- Gives a thin plastic hood a screw point at its front lip, so that the lip can be fastened from under the machine.
- Datum: the screw's axis at the top of the base's floor.
- Screw: M4 x 8, through a 5.5 mm hole in the 1.5 mm floor from below, and undone for service.
- Hood: flame-retardant ABS, 3.5 thick. The lip's flat inner face stands 10.5 in front of the axis and leans back 1 degree. It ends 29.5 above the floor, where a rounding begins.
- The hood may not show any fastener on its front.
- Load: someone lifts the 8 kg machine by the lip, about 40 N.
- Room: 8 mm to the left of the axis and 9 mm behind it.
- 300 are needed a year.

With no fastener allowed on the front, the block has to be bonded to the lip. I make it of the same flame-retardant ABS as the hood, so that one adhesive suits both sides and they expand alike.

The glued face is 14 wide and 29 high, as high as the lip stays flat. That gives 406 mm², and 40 N loads it with 0.1 MPa in shear. The lever of 10.5 mm adds 40 x 10.5 / (14 x 29² / 6) = 0.2 MPa of pull at its edge. The face is cut at 1 degree to follow the lip, so that the glue film is even and the foot lies flat on the floor.

A thread cut in ABS would wear out with service, so an M4 insert, 6 long, is set from below. Its hole is 5 mm wide and 9 deep, and the screw's tip, 6.5 above the floor, doesn't touch bottom. At least 4 mm of plastic surrounds it.

The floor's hole is wider than the insert, so the floor doesn't back it, and the tightened screw pulls it toward its mouth. At 0.5 N m the pull is about 0.5 / (0.2 x 0.004) = 625 N. On the plastic round the insert that is 625 / (3.14 x 5 x 6) = 6.6 MPa, well below the 25 MPa or so that ABS bears in shear. The screw is tightened to 0.5 N m and no more.

The block is 17 long. Sawing it from bar and drilling one hole needs no mould.

The part in FreeCAD (millimetres):

```python
"""Hood block. Origin: on the insert's axis, at its foot."""

import math

import FreeCAD as App
import Part
from FreeCAD import Vector


def cos(degrees):
    return math.cos(math.radians(degrees))


def tan(degrees):
    return math.tan(math.radians(degrees))


DRILL_POINT = 118
SHEET = 1.5
HOOD_X = 141
WALL, DRAFT = 3.5, 1
HOOD_BLOCK_AT, HOOD_BLOCK_W, HOOD_BLOCK_L, HOOD_BLOCK_H, INSERT_D, INSERT_L = (HOOD_X, 14), 14, 17, 29, 5, 6


def drilled(d, depth):
    """A drilled hole up from z = 0, with its point."""
    hole = Part.makeCylinder(d / 2, depth)
    point = Part.makeCone(d / 2, 0, d / 2 / tan(DRILL_POINT / 2), Vector(0, 0, depth))
    return hole.fuse(point)


HOOD_BLOCK_FRONT = WALL / cos(DRAFT) + SHEET * tan(DRAFT) - HOOD_BLOCK_AT[1]
INSERT_HOLE = INSERT_L + 3

front, rear = HOOD_BLOCK_FRONT, HOOD_BLOCK_FRONT + HOOD_BLOCK_L
outline = [(front, 0), (rear, 0), (rear, HOOD_BLOCK_H), (front + HOOD_BLOCK_H * tan(DRAFT), HOOD_BLOCK_H), (front, 0)]
side = Part.Face(Part.makePolygon([Vector(-HOOD_BLOCK_W / 2, y, z) for y, z in outline]))
block = side.extrude(Vector(HOOD_BLOCK_W, 0, 0))
block = block.cut(drilled(INSERT_D, INSERT_HOLE))

result = block.removeSplitter()
Part.show(result)
```
